Seven sockets in a 24 V plug must be held in place and apart; this part does it. Measure from its front face, which is the plug's mating face.

It goes from behind into a metal body with a 14 mm bore. In front, the body has a lip of 12.8 bore, 3 high, cut by a slot 2.4 wide. That slot sets our angle.

One socket sits in the centre and six on an 8.4 circle, the first 30 degrees from the slot. They also come from behind. Each has a 2.5 tube in front, starting at 2.2 (the centre one at 1.0), and a 3.2 collar from 12.5 to 25. The collar has a flat 1.3 from its axis, facing outward, or toward the slot on the centre one. A cap closes the rear at 25.

Pins of 1.59 arrive slightly skewed and drag each socket forward with up to 5 N on leaving. Fingers must not touch the sockets. Make 20,000 a year, for -20 to +80 °C.

Seven stepped holes at 20,000 a year call for moulding, and 24 V parts beside solder joints for a flame-retardant grade, so I take PA6-GF30 V0.

Each hole starts with a cone from 2.6 to 1.9 mm. The 1.9 mm entry is narrower than the socket's tube, so a skewed pin is centred to about 0.16 mm before it meets the tines. It isn't straightened: 0.31 mm of play over 1.65 mm of length, and less length in the centre, still lets it lean by more than 10 degrees. From 0.2 mm ahead of the socket the hole is 2.55 wide, and with draft it reaches about 2.8 at the collar. That leaves a ledge of 0.2 mm, except at the flat, which takes the 5 N.

The collar's room is 3.35 wide with a flat at 1.4, so the socket can't turn. Draft of 0.6 degrees opens it toward the rear, where the wall between neighbours is thinnest, at 0.59 mm.

Outside, the body is 13.8 and the front boss 12.6. The shoulder between them bears on the metal lip over a 0.5 mm width. A 2.2 mm key lies in the slot.

CAD program (build123d, mm):

```python
"""Insert."""

from math import radians, tan
from build123d import *

PLAY, MOULD_PLAY = 0.1, 0.2
DRAFT = 0.6
SLOT_W = 2.4
BARREL_BORE, LIP_BORE, LIP_H = 14, 12.8, 3
CONTACT_CIRCLE, POLES = 8.4, 6  # EN 175201-804, six round the earth
SOCKET_Z = 2.2
EARTH_LEAD = 1.2
COLLAR_Z = 12.5
COLLAR_FLAT = 1.3
EARTH_Z = SOCKET_Z - EARTH_LEAD
INSERT_D, INSERT_L = BARREL_BORE - MOULD_PLAY, 25
ENTRY_D, ENTRY_MOUTH, TINE_ROOM, COLLAR_ROOM = 1.9, 2.6, 2.55, 3.35
ON_BASE = (Align.CENTER, Align.CENTER, Align.MIN)


def half_section(*corners):
    """Half the section of a round piece, from (diameter, height) corners."""
    return Polygon(*[(d / 2, z) for d, z in corners], align=None)


def taper(length):
    """What a hole's diameter gains by draft over this length."""
    return 2 * length * tan(radians(DRAFT))


def cavity(mouth):
    """The room for one socket: entry cone, room for the tines, and the collar's seat with its flat."""
    with BuildPart() as room:
        with BuildSketch(Plane.XZ):
            half_section(
                (0, 0), (ENTRY_MOUTH, 0), (ENTRY_D, (ENTRY_MOUTH - ENTRY_D) / 2), (ENTRY_D, mouth - MOULD_PLAY),
                (TINE_ROOM, mouth - MOULD_PLAY), (TINE_ROOM + taper(COLLAR_Z - mouth), COLLAR_Z), (0, COLLAR_Z))
        revolve(axis=Axis.Z)
        with BuildSketch(Plane.XY.offset(COLLAR_Z)):
            Circle(COLLAR_ROOM / 2)
            split(bisect_by=Plane.YZ.offset(COLLAR_FLAT + PLAY), keep=Keep.BOTTOM)
        extrude(amount=INSERT_L - COLLAR_Z, taper=-DRAFT)
    return room.part


with BuildPart() as insert:
    Cylinder((LIP_BORE - MOULD_PLAY) / 2, LIP_H, align=ON_BASE)
    with BuildSketch():  # the key that lies in the barrel's slot
        Rectangle(INSERT_D, SLOT_W - MOULD_PLAY, align=(Align.MIN, Align.CENTER))
        Circle(INSERT_D / 2, mode=Mode.INTERSECT)
    extrude(amount=LIP_H)
    with BuildSketch(Plane.XY.offset(LIP_H)):
        Circle(INSERT_D / 2)
    extrude(amount=INSERT_L - LIP_H, taper=DRAFT)
    add(cavity(EARTH_Z), mode=Mode.SUBTRACT)
    with PolarLocations(CONTACT_CIRCLE / 2, POLES, 180 / POLES):
        add(cavity(SOCKET_Z), mode=Mode.SUBTRACT)

result = insert.part
```
